This sleeve is the cylinder of a hip damper in a leg prosthesis, and it also sets the wearer's step length. Heights are from the shoulder in the damper block on which it stands.

The block's bore is 19.5 mm up to 28, and 20 mm from there to the gland, whose notches let the pressure above the piston into the gap round the sleeve. A 12 mm hole leads down through its floor, which is 3.8 mm thick where a 2 mm pin comes in from behind at -5.4; a spring ball presses on the same height from the front. A gland closes the top at 46.1. A 16 mm piston, 17 mm long, works inside, and its seal never drops below 17.9.

The oil under the piston leaves freely by a 5.3 mm drilling at 13.2 until the piston's skirt shuts it off. Turning the sleeve must offer four shut-off heights, 1.5 mm apart. Drillings at 4.5 and 5 must stay open in every position. Pressure above the piston reaches 250 bar. We build 300 a year.

A bore that seals, a valve and a handle have to share one round piece, so it is turned from 303 stainless and drilled in an indexing jig. The wall is 1.73 mm, and 0.95 under the upper O-ring. The pressure above the piston also stands outside that narrow ring, and once the piston's seal is higher than the ring, nothing inside pushes back. Taken alone, it then bears 25 × 17.9 ÷ (2 × 0.95) = 236 MPa of compression at 250 bar, and annealed 303 may yield at 190. But the ring is only 1.4 mm wide, and the thicker wall on both sides helps it: shared with as much wall on each side, the load comes to 25 × (17.9 + 2 × 19.46) ÷ (2 × (0.95 + 2 × 1.73)) = 161 MPa.

Four grooves inside, 1.5 mm apart, give the four shut-off heights. Each has its own row of five 1.6 mm ports, 18° apart over a quarter turn, so a port faces the block's drilling wherever the sleeve stands.

Near the floor the outside drops to 18 mm. Two 2 mm ports feed that ring, which keeps the low drillings open at any angle.

Eight holes round the neck take both the turning pin and the ball. One O-ring seals the neck, and another separates the two pressures outside the sleeve. It stands 46 mm above its shoulder, which leaves 0.1 mm of end float, so the gland can't clamp it.

The part in FreeCAD (millimetres):

```python
"""Liner."""

import math
import FreeCAD as App
import Part
from FreeCAD import Vector

X, Z = Vector(1, 0, 0), Vector(0, 0, 1)
DRILL_POINT, CONE_ANGLE, RUN_FIT = 140, 30, 0.04

LINER_D = 19.5
LINER_TOP = 46
LINER_FLOOR = 3
HIP_BORE = 16
HIP_CORE = HIP_BORE - 0.2
HIP_MOUTH = 17.2
NECK_D = 12
CAPSTAN_Z = -5.4
FREE_SWING_Z = 13.2
LINER = [(NECK_D - RUN_FIT, -7.3, 0.4), (NECK_D - RUN_FIT, -2.6), (10.4, -2.6), (10.4, -1.2), (NECK_D - RUN_FIT, -1.2), (NECK_D - RUN_FIT, 0), (18, 0), (18, 7.4), (LINER_D - RUN_FIT, 7.4, 0.3),
         (LINER_D - RUN_FIT, 24), (17.9, 24), (17.9, 25.4), (LINER_D - RUN_FIT, 25.4), (LINER_D - RUN_FIT, LINER_TOP, 0.3)]
STEP_GROOVES, STEP_GROOVE_W, STEP_GROOVE_D = [FREE_SWING_Z + 1.5 * (k - 1.5) for k in range(4)], 0.8, 16.6
STEP_PORTS = [(1.6, z, 117 + 90 * k + 18 * j) for k, z in enumerate(STEP_GROOVES) for j in range(-2, 3)]
LINER_PORTS = [(2, 4.2, 145), (2, 4.2, 225), *STEP_PORTS]


def spin(points):
    """Revolves a closed run of (radius, z)."""
    corners = [Vector(r, 0, z) for r, z in points]
    face = Part.Face(Part.makePolygon(corners + corners[:1]))
    return face.revolve(Vector(0, 0, 0), Z, 360)


def chamfered(steps):
    """A turned outline as (radius, z), with its chamfers drawn out."""
    corners = [Vector(0, 0, steps[0][1]), *(Vector(s[0] / 2, 0, s[1]) for s in steps), Vector(0, 0, steps[-1][1])]
    points = []
    for before, corner, after, step in zip(corners, corners[1:], corners[2:], steps):
        if len(step) > 2:
            ends = [corner + (other - corner).normalize() * step[2] for other in (before, after)]
        else:
            ends = [corner]
        points += [(p.x, p.z) for p in ends]
    return points


def turn(steps):
    return spin([(0, steps[0][1]), *chamfered(steps), (0, steps[-1][1])])


def drilled(d, radius, z, angle, depth):
    """A radial hole from the given radius inwards, with the drill's point."""
    point = d / 2 / math.tan(math.radians(DRILL_POINT / 2))
    hole = spin([(0, 0), (d / 2, 0), (d / 2, -depth), (0, -depth - point)])
    around = App.Rotation(Z, angle)
    hole.Placement = App.Placement(around.multVec(Vector(radius, 0, z)), around * App.Rotation(Z, X))
    return hole


liner = turn(LINER)

# The reamed bore with its core hole and the lead-in for an O-ring
lead_in = (HIP_MOUTH - HIP_BORE) / 2 / math.tan(math.radians(CONE_ANGLE))
liner = liner.cut(spin([
    (0, LINER_FLOOR),
    (HIP_CORE / 2, LINER_FLOOR),
    (HIP_CORE / 2, LINER_FLOOR + 0.6),
    (HIP_BORE / 2, LINER_FLOOR + 0.6),
    (HIP_BORE / 2, LINER_TOP - lead_in),
    (HIP_MOUTH / 2, LINER_TOP),
    (0, LINER_TOP),
]))

for z in STEP_GROOVES:
    liner = liner.cut(Part.makeCylinder(STEP_GROOVE_D / 2, STEP_GROOVE_W, Vector(0, 0, z - STEP_GROOVE_W / 2)))

ports = [drilled(d, LINER_D / 2, z, angle, 3) for d, z, angle in LINER_PORTS]
capstan_holes = [drilled(2, NECK_D / 2, CAPSTAN_Z, 45 * k, 2.5) for k in range(8)]  # a pin from behind turns the liner
liner = liner.cut(ports + capstan_holes)

result = liner.removeSplitter()
Part.show(result)
```
